The pedestal of a palletizing robot has a service opening in its 3 mm steel front wall, 492 mm wide and 790 mm high. A 3 mm panel, 486 x 784 mm, closes it flush with the wall and comes off for service. We need the piece behind each upright edge that the panel rests on and is screwed to. Measured from the opening's centre, the panel's M6 screws sit 230 mm to each side and 362 mm up and down. Behind the wall, a post begins 262 mm from the centre, and the boxes of the panel's recessed handles reach out to 215.8 mm. Two pieces go into each robot, 400 a year. They stay in the pedestal for life, indoors.

The piece has to bridge the wall's edge: part of it behind the wall, part showing in the opening as a ledge. A flat strip does that, cut by laser from 6 mm S235 and welded to the wall's back.

It is 38 mm wide and lies from 218 to 256 mm off the centre. So 10 mm lap the wall for the weld and 28 mm stand in the opening. That leaves 6 mm to the post and 2.2 mm to the handle boxes. With 40 mm of width, the boxes would get only 0.2 mm. This is too little: a box has 0.2 mm of play in its own cut-out, and even a welding fixture places the strip only to about 0.5 mm, so the panel might not go in. The strip is welded in a fixture. At 824 mm long it runs 17 mm past the opening at both ends.

Since panel and wall are equally thick, a strip flat against the wall's back brings the panel flush. The two M6 holes are tapped in the strip itself, 7 mm off its middle line. Six millimetres give six turns of thread; the wall's own 3 mm would give three.

CAD program (FreeCAD, mm):

```python
"""Panel strip. The origin is the strip's own middle, STRIP_X out from the opening's centre; +x points away from that centre, and the top face lies against the wall."""

import FreeCAD as App
import Part
from FreeCAD import Vector

PANEL_H = 784
PANEL_SCREWS = (460, 724)
STRIP_W, STRIP_T, STRIP_X = 38, 6, 237  # behind the panel's edges, 2.2 clear of its handle boxes


def holes(places, d):
    """Round holes through the strip, to be cut from it."""
    return [Part.makeCylinder(d / 2, STRIP_T + 2, Vector(x, y, -1)) for x, y in places]


def make_panel_strip():
    length = PANEL_H + 40
    strip = Part.makeBox(STRIP_W, length, STRIP_T, Vector(-STRIP_W / 2, -length / 2, 0))
    return strip.cut(holes([(PANEL_SCREWS[0] / 2 - STRIP_X, s * PANEL_SCREWS[1] / 2) for s in (-1, 1)], 6))


result = make_panel_strip()
Part.show(result)
```
